Design the shaft that carries and turns one drive wheel of a 15 t cart. Zero is the wheel's middle, plus is outboard, in mm.

- Wheel hub: −85 to 85, bore 100 H7, key 28 × 16 × 140.
- Loose spacer: 85 to 158.
- Outer bearing 90 × 160 × 40: from 158. A tab washer and an M90 × 2 nut, 16 thick, follow and must clamp hub, spacer and bearing.
- Inner bearing, same size: −200 to −160, held by a 90 × 3 circlip.
- Seals: on 110 diameter at −140, on 80 diameter at −217.
- Gearbox sleeve: −575 to −275, bore 70, key 20 × 12 × 220, drawn on by an M20 bolt and end washer. Gearbox and motor hang on it with 2.2 kN, and their torque arm pushes with up to 13 kN at −278.

Wheel load 80 kN, 120 kN as a blow. Peak torque 5,300 N m. Greased bearings, dusty floor, 120 a year.

Everything slides on from one end or the other, so the diameters fall away from a 110 mm collar between −160 and −85. The wheel is clamped against one side, the inner bearing rests on the other, and a seal runs on its outside.

Outboard come the 100 mm wheel seat, a 90 mm journal and the thread. Inboard come a 90 mm journal, the 80 mm seal land and the 70 mm gearbox seat. The shaft ends 5 mm inside the sleeve, so the end washer presses on the sleeve.

Half the wheel load at 179 mm gives 7.2 kN m. On the 90 mm left under the wheel's keyway that is 100 MPa, and 150 MPa in the blow. Peak torque gives about 110 MPa of shear on the 62.5 mm left at the gearbox. The hanging drive adds under 30 MPa on the seal land. Quenched and tempered 42CrMo4 carries this. It is turned, milled and ground.

The part in build123d (millimetres):

```python
"""Drive shaft."""

import math
from build123d import *

PITCH = {4: 0.7, 6: 1, 8: 1.25, 10: 1.5, 12: 1.75, 16: 2, 20: 2.5}
DRIVE_Y = 725
DRIVE_W = 250
DRIVE_HUB_L = 170
WHEEL_SEAT, COLLAR_D, JOURNAL_D, SEAL_LAND, GEAR_SEAT = 100, 110, 90, 80, 70
SLIP, TIGHT, LEAD_IN = 0.03, 0.02, 1  # on the shaft's diameter; the chamfer of ends and bores
WHEEL_PRESS = 0.08  # H7/s6, which holds 6000 N m at its loosest without the key
ROLLER_W = 40
ROLLER_FLOAT = 2
HOUSING_FACE = DRIVE_W / 2 + 8
HOUSING_SHOULDER = 25
OUTER_BEARING = HOUSING_FACE + HOUSING_SHOULDER
INNER_BEARING = -OUTER_BEARING - ROLLER_FLOAT
RELIEF_W = 4
RELIEF_DEEP = 1.5
SHAFT_NUT, SHAFT_WASHER = (120, 16, 10, 4), (108, 126, 1.75, 10, 86.5)  # KM 18: outside, thickness, slots' width and depth; MB 18: ring, tabs, thickness, inner tab's width, bore to it
TAB_PLAY = 0.5
TAB_SLOT_L = 40
SHAFT_WASHER_Z = OUTER_BEARING + ROLLER_W
SHAFT_TOP = SHAFT_WASHER_Z + SHAFT_NUT[1] + 3
GROOVE_D = 86.5
GROOVE_W = 3.15
GROOVE_Z = INNER_BEARING - ROLLER_W - GROOVE_W
GEARBOX_Y = 300
GEARBOX_HUB_L = 300
GEAR_SHOULDER = GEARBOX_Y + GEARBOX_HUB_L / 2 - DRIVE_Y
SHAFT_END = GEAR_SHOULDER - GEARBOX_HUB_L + 5
END_THREAD = 36
WHEEL_KEY, GEAR_KEY = (28, 16, 140, 10, 6.4), (20, 12, 220, 7.5, 4.9)  # DIN 6885: width, height, length, depth in shaft and hub
KEY_PRESS = 0.04  # keyways P9
WHEEL_KEY_Z = -1
GEAR_KEY_Z = GEARBOX_Y - DRIVE_Y


def steps(start, *lands, bore=False, c=LEAD_IN):
    """Turned outline as (r, z), from lands (diameter, the z where it ends); edges that stand out are chamfered."""
    way, points = -1 if bore else 1, []
    for k, (d, end) in enumerate(lands):
        low = min(c, way * (d - lands[k - 1][0]) / 2) if k else c
        high = min(c, way * (d - lands[k + 1][0]) / 2) if k < len(lands) - 1 else c
        points += [(d / 2 - way * low, start), (d / 2, start + low)] if low > 0 else [(d / 2, start)]
        points += [(d / 2, end - high), (d / 2 - way * high, end)] if high > 0 else [(d / 2, end)]
        start = end
    return [p for p, q in zip(points, [None, *points]) if q is None or math.dist(p, q) > 1e-6]


def half_section(outside, inside=None):
    """The face between two turned outlines, or between one and the axis."""
    with BuildSketch(Plane.XZ) as section:
        Polygon(*outside, *(inside or [(0, outside[0][1]), (0, outside[-1][1])])[::-1], align=None)
    return section.sketch


def key_seat(d, key, z):
    """Where a key lies in a shaft along z: on the floor of its keyway, toward +y."""
    return Plane((0, d / 2 - key[3], z), x_dir=(0, 0, 1), z_dir=(0, 1, 0))


SHAFT_LANDS = [(GEAR_SEAT - SLIP, GEAR_SHOULDER), (SEAL_LAND, GROOVE_Z - 6), (JOURNAL_D + TIGHT, INNER_BEARING), (COLLAR_D, -DRIVE_HUB_L / 2),
               (WHEEL_SEAT + WHEEL_PRESS, DRIVE_HUB_L / 2 - 2), (JOURNAL_D + TIGHT, SHAFT_WASHER_Z - RELIEF_W / 2), (JOURNAL_D, SHAFT_TOP)]
SHAFT_GROOVES = [(GROOVE_D, GROOVE_Z, GROOVE_W), (JOURNAL_D - 2 * RELIEF_DEEP, SHAFT_WASHER_Z - RELIEF_W, RELIEF_W)]  # circlip; relief of the M90 x 2 thread
SHAFT_KEYS = [(WHEEL_SEAT, WHEEL_KEY, WHEEL_KEY_Z), (GEAR_SEAT, GEAR_KEY, GEAR_KEY_Z)]


def tapped_hole(d, pitch, thread, deep, point=140):
    """A blind hole from z = 0 down, as a solid to cut away: the thread at its major diameter, the core drill and its point."""
    core = (d - pitch) / 2
    with BuildSketch(Plane.XZ) as section:
        Polygon((0, 0), (d / 2, 0), (d / 2, -thread), (core, -thread), (core, -deep), (0, -deep - core / math.tan(math.radians(point / 2))), align=None)
    with BuildPart() as hole:
        revolve(section.sketch, Axis.Z)
    return hole.part


def tab_slot(d, washer, z):
    """The slot for the inner tab of a washer that lies at z, as (its middle, its width, the height of its floor); it runs out at the shaft's end."""
    width = washer[3] + 2 * TAB_PLAY
    return z - 1 + (TAB_SLOT_L - width) / 2, width, washer[4] - d / 2 - TAB_PLAY


def tab_slot_cut(d, washer, z):
    middle, width, floor = tab_slot(d, washer, z)
    with BuildPart() as slot:
        with BuildSketch(Plane((0, floor, middle), x_dir=(0, 0, 1), z_dir=(0, 1, 0))):
            SlotOverall(TAB_SLOT_L, width)
        extrude(amount=d / 2)
    return slot.part


with BuildPart() as shaft:
    revolve(half_section(steps(SHAFT_END, *SHAFT_LANDS)), Axis.Z)
    for d, z, w in SHAFT_GROOVES:
        revolve(half_section([(COLLAR_D / 2, z), (COLLAR_D / 2, z + w)], [(d / 2, z), (d / 2, z + w)]), Axis.Z, mode=Mode.SUBTRACT)
    for d, key, z in SHAFT_KEYS:
        with BuildSketch(key_seat(d, key, z)):
            SlotOverall(key[2], key[0] - KEY_PRESS)
        extrude(amount=key[1], mode=Mode.SUBTRACT)
    add(tab_slot_cut(JOURNAL_D, SHAFT_WASHER, SHAFT_WASHER_Z), mode=Mode.SUBTRACT)
    with Locations(Location((0, 0, SHAFT_END), (180, 0, 0))):
        add(tapped_hole(20, PITCH[20], END_THREAD, END_THREAD + 10), mode=Mode.SUBTRACT)

result = shaft.part
```
